- Close the back of a tissue grinder's case, let cooling air through, and carry the mains inlet and a fan. It comes off for service.
- Positions are from the middle of the base plate's top edge at the rear; left and right as seen from the machine's front.
- The opening is 400 mm wide over the side walls and 324.5 mm high, from base to roof. M4 threads wait ±189 mm out, at 30, 163 and 296 mm height. The outer face should end flush, 1.5 mm behind their flanges.
- Inlet: body 27 × 47 mm, 140 mm left, 45 mm up, M3 screws 20 mm to each side.
- Fan: 80 mm square, screws on a 71.5 mm square, 120 mm left, 255 mm up.
- M4 earth studs: 95 mm left at 20 mm height, 80 mm left at 45 mm height.
- The motor's shaft turns 112.5 mm right, 103 mm up. It ends 14 mm inside the outer face and can float 3 mm nearer. No finger may reach it.
- The machine draws about 300 W. 300 panels a year.

A flat sheet of 1.5 mm DC01 fills the step behind the flanges exactly, so I laser-cut it, leave it unfolded and powder coat it. At 400 × 323.5 mm it has 0.5 mm of play at top and bottom in bare metal. About 0.08 mm of coating on the panel's edge and as much on the case leave 0.34 mm. A bare play of 0.2 mm would shrink to 0.04 mm, too little for a welded case.

- **Slots instead of large openings.** All vents are 5 mm wide, which admits no more than a fingertip. The motor shaft stays 14 − 3 = 11 mm behind the outer face at its closest.
- **Fan grille.** Nine upright slots, 37 to 74 mm long, fill the fan's round mouth and leave 3 mm webs. They open about 2,600 mm².
- **Motor grille.** Two rows of eleven 45 mm slots open about 4,800 mm², so the second vent chokes the air less than the fan's own grille.
- **Inlet cut-out, 27.5 × 47.5 mm.** It leaves 0.25 mm round the body.
- **Fixing.** Six 4.5 mm holes take M4 screws from outside, so the panel comes off without opening anything else. Two 4 mm holes take the earth studs, which are pressed in before coating. Their threads and a 12 mm circle round each on the inner face are masked, so that the toothed washers under the earth lugs sit on bare steel.

The part in FreeCAD (millimetres):

```python
"""Rear panel."""

from math import sqrt

import FreeCAD as App
import Part
from FreeCAD import Vector

T = 1.5
FOOT_H, BASE_T = 4, 10
FLOOR = FOOT_H + BASE_T
WIDTH = 400
HEIGHT = 326
FLANGE_X = 189
REAR_SCREWS = [(s * FLANGE_X, z) for s in (-1, 1) for z in (30, 163, 296)]
INLET_AT, FAN_AT, FAN_PITCH = (-140, 45), (-120, 255), 71.5
INLET_SCREWS = [(-20, 0), (20, 0)]
FAN_SCREWS = [(FAN_AT[0] + i * FAN_PITCH / 2, FAN_AT[1] + j * FAN_PITCH / 2) for i in (-1, 1) for j in (-1, 1)]
REAR_STUDS = [(-95, 20), (-80, 45)]
ISOLATOR_H = 30
BED_T, AXLE_H = 10, 63  # axle height of an IEC 63 motor
BED_Z = FLOOR + ISOLATOR_H + BED_T
AXLE_Z = BED_Z + AXLE_H
MOTOR_X = 112.5


def holes(part, places, d, depth=400):
    """Cuts holes into the part, to both sides of the XY plane."""
    return part.cut([Part.makeCylinder(d / 2, 2 * depth, Vector(x, y, -depth)) for x, y in places])


def rounded_box(width, length, height, r, corner):
    """Box with rounded upright edges, from its low corner."""
    box = Part.makeBox(width, length, height, corner)
    return box.makeFillet(r, [e for e in box.Edges if e.BoundBox.ZLength > height / 2])


def slot(x, y, length, width):
    """Cutter for a slot along y, centred on x, y, with its overall length."""
    r = width / 2
    h = length / 2 - r
    a, b = Vector(x + r, y - h, -T), Vector(x + r, y + h, -T)
    c, d = Vector(x - r, y + h, -T), Vector(x - r, y - h, -T)
    wire = Part.Wire([
        Part.LineSegment(a, b).toShape(),
        Part.Arc(b, Vector(x, y + h + r, -T), c).toShape(),
        Part.LineSegment(c, d).toShape(),
        Part.Arc(d, Vector(x, y - h - r, -T), a).toShape(),
    ])
    return Part.Face(wire).extrude(Vector(0, 0, 3 * T))


# 0.5 mm of play at top and bottom, of which the coating takes 0.16
panel = rounded_box(WIDTH, HEIGHT - T - 1, T, 2, Vector(-WIDTH / 2, 0.5, 0))

openings = [rounded_box(27.5, 47.5, 3 * T, 1, Vector(INLET_AT[0] - 27.5 / 2, INLET_AT[1] - 47.5 / 2, -T))]
for x in range(-32, 33, 8):
    openings.append(slot(FAN_AT[0] + x, FAN_AT[1], round(2 * sqrt(37**2 - x**2)), 5))
for i in range(-5, 6):
    for j in (-1, 1):
        openings.append(slot(MOTOR_X + i * 10, AXLE_Z - FLOOR + j * 52 / 2, 45, 5))
panel = panel.cut(openings)

panel = holes(panel, REAR_SCREWS, 4.5)
panel = holes(panel, FAN_SCREWS, 5.2)
panel = holes(panel, [(INLET_AT[0] + x, INLET_AT[1] + y) for x, y in INLET_SCREWS], 3.4)
panel = holes(panel, REAR_STUDS, 4)

result = panel
Part.show(result)
```
